The lower end of a vertical column needs a face for the customer's gripper. Datum: the column's centre, x pointing away from the machine's beam.
- Column end, 26 x 65 mm: M5 threads at (6, ±25.5), 5 mm dowels at (-6.5, ±22.5), whose spacing may be slightly off.
- Gripper flange: ISO 9409-1-31.5-4-M5, with 20 mm pilot and 5 mm pin.
- The load is 3 kg and up to 150 mm wide, centred on the flange. It must pass a cable tray whose face is at x -48. A quick stop puts 120 N sideways on it.
- An air hose and a lead, 6 mm each, come down the column's centre.
- Two M5 screws at (-18.9, ±39) pull a belt anchor down from above; they are set from below.
- No screw head may stand out of the lower face. 200 a year.

If the flange sat under the column, a load 150 mm wide would reach x -75 and strike the tray at -48. I move it out to x 40, where the load ends at -35 and passes with 13 mm to spare. This also leaves the column's centre free for a 14 mm hole, through which hose and lead come down beside the gripper.

The plate is 88 x 100 x 15 mm, milled from 6061-T6. Its width covers the two belt screws at ±39 mm. The 15 mm give the gripper's M5 screws three diameters of thread and leave 9.5 mm under the sunk heads of the column and belt screws, so the lower face stays flat.

Of the two dowel holes one is round and the other a slot 6 mm long, so the plate goes on although the column's holes are drilled in a jig. All holes run right through and are cut from the lower face. The corners are rounded to 3 mm and the plate is anodised.

The model, in CadQuery:

```python
"""Tool plate."""

import math
import cadquery as cq

BOTH = (-1, 1)
CLEAR = {3: 3.4, 4: 4.5, 5: 5.5, 6: 6.6}
DOWEL_SLOT = 6  # a piece that is pushed onto two dowels has a round hole for one, and a slot of this length for the other

Z_BELT_CORD = 0.42
DOWEL_D = 5
Z_GUIDE_WIDTH, Z_GUIDE_LIFT, Z_GUIDE_PLATE = 11, 2, 10
CARRIAGE = 200
CAP_SEAT = (9.5, 5.5)  # counterbore: diameter, depth
CLAMP_T = 5
Z_BOX_W = 62
Z_PULLEY_X = (CARRIAGE - Z_BOX_W) / 2
Z_BOX_SEAT = Z_BOX_W / 2 + 1
SADDLE_X = Z_PULLEY_X + Z_BOX_SEAT
COLUMN_X = 125
COLUMN_T = 26
Z_SHAFT_X = SADDLE_X + Z_GUIDE_PLATE + Z_GUIDE_LIFT + Z_GUIDE_WIDTH / 2 - COLUMN_X
SCREW_PORTS = [(6, k * 25.5) for k in BOTH]
DOWEL_PORTS = [(Z_SHAFT_X, k * 22.5) for k in BOTH]
Z_LAND = -COLUMN_T / 2 - CLAMP_T - 0.5  # the belt's land, from the column's middle
Z_PULL_X = 39
TOOL_L, TOOL_FROM, TOOL_TO, TOOL_T, TOOL_R = 100, -26, 62, 15, 3
TOOL_X, TOOL_PCD, TOOL_PILOT = 40, 31.5, 20  # ISO 9409-1-31.5-4-M5; it stands outboard, so that a load 170 wide passes the cable way
TOOL_SQUARE = TOOL_PCD * math.cos(math.radians(45))
HOSE_WAY = 14
PULL_PORTS = [(Z_LAND - Z_BELT_CORD, k * Z_PULL_X) for k in BOTH]

plate = (
    cq.Workplane("XY", origin=(TOOL_FROM, 0, -TOOL_T))
    .box(TOOL_TO - TOOL_FROM, TOOL_L, TOOL_T, centered=(False, True, False))
    .edges("|Z")
    .fillet(TOOL_R)
)

# column and pull screws, with their heads sunk in the underside
seats = (
    cq.Workplane("XY", origin=(0, 0, -TOOL_T))
    .pushPoints(SCREW_PORTS + PULL_PORTS)
    .circle(CAP_SEAT[0] / 2)
    .extrude(CAP_SEAT[1])
)
plate = (
    plate.copyWorkplane(cq.Workplane("XY"))
    .pushPoints(SCREW_PORTS + PULL_PORTS)
    .hole(CLEAR[5])
    .cut(seats)
)

# dowels: a round hole and a slot in line with it
plate = (
    plate.copyWorkplane(cq.Workplane("XY"))
    .pushPoints(DOWEL_PORTS[:1])
    .hole(DOWEL_D)
    .pushPoints(DOWEL_PORTS[1:])
    .slot2D(DOWEL_SLOT, DOWEL_D, 90)
    .cutThruAll()
)

# hose way, and the tool's pilot, screws and pin
plate = (
    plate.copyWorkplane(cq.Workplane("XY"))
    .pushPoints([(0, 0)])
    .hole(HOSE_WAY)
    .pushPoints([(TOOL_X, 0)])
    .hole(TOOL_PILOT)
    .pushPoints([(TOOL_X + i * TOOL_SQUARE / 2, j * TOOL_SQUARE / 2) for i in BOTH for j in BOTH])
    .hole(5)
    .pushPoints([(TOOL_X + TOOL_PCD / 2, 0)])
    .hole(DOWEL_D)
)

result = plate
```
